Each side of our vertical take-off aircraft has a boom under the wing, with a lift rotor's pod at either end. Two per aircraft make 80 a year, and cost matters.

Datum is the boom's front end; it is 785 mm long. The pods' necks are 44 mm across and should run flush into it; their spigots, 35 mm deep, will follow your bore. Each pod has an 8 mm half-round key on top, at the joint. The wing sits above on a saddle of 44.15 mm bore. Its bolts come down in 8 mm sleeves at 360 and 510, into threaded plugs inside the boom, with 4 mm locating pegs at 369 and 501. A 21.7 mm cable duct enters from above at 324.

Each rotor lifts up to 105 N, 125 mm beyond its end. The tail adds up to 40 N, 611 mm behind the rear end.

The outside is set at 44 mm, so the wall and the material are mine. I choose stock 6061-T6 tube, sawn, drilled in a jig and painted. Carbon would save weight but costs more, and every hole would need care.

With a 1 mm wall the tube weighs about 0.29 kg. Two sections matter. At the 22 mm cable hole the front rotor's lever is 449 mm: 47 N·m, about 56 MPa. At the rear bolt, rotor and tail together make 77 N·m, about 65 MPa. Yield is near 275 MPa, so there is room for the stress peaks at the hole edges.

All holes go through the top wall only, which leaves the underside whole. They are 8.2 mm for the sleeves and 4.1 for the pegs. Half holes of 8.1 mm at the ends take the keys, so the pods can't be bonded on twisted.

The part in CadQuery (millimetres):

```python
"""Boom. The origin lies on its axis under the front rotor, 125 mm ahead of the boom's front end, which is the brief's datum; y runs aft, z up."""

import cadquery as cq

SLEEVE_D = 8
BOOM_D = 44
BOOM_WALL = 1
ROTOR_SPACING = 1035
NECK_Y = 125
BOOM_KEY_D = 8  # half-round keys clock the pods
WING_BOLTS = (485, 635)
BOOM_WAY_Y, BOOM_WAY_D, BOOM_PLUG = 449, 22, (16, 22, 7)  # plug: length, bore, place of its thread
BOOM_PEG_D = 4

BOOM_PEGS = [y + way * (BOOM_PLUG[0] - BOOM_PLUG[2]) for y, way in zip(WING_BOLTS, (1, -1))]


def boom_holes():
    """y and diameter of the holes along the boom's top; those at its ends are half holes, for the pods' keys."""
    return [
        (BOOM_WAY_Y, BOOM_WAY_D),
        *((y, SLEEVE_D + 0.2) for y in WING_BOLTS),
        *((y, BOOM_PEG_D + 0.1) for y in BOOM_PEGS),
        *((y, BOOM_KEY_D + 0.1) for y in (NECK_Y, ROTOR_SPACING - NECK_Y)),
    ]


boom = (
    cq.Workplane("XZ", origin=(0, NECK_Y, 0))
    .circle(BOOM_D / 2)
    .circle(BOOM_D / 2 - BOOM_WALL)
    .extrude(2 * NECK_Y - ROTOR_SPACING)
)
for y, d in boom_holes():
    boom = boom.cut(cq.Workplane("XY", origin=(0, y, 0)).circle(d / 2).extrude(BOOM_D))

result = boom
```
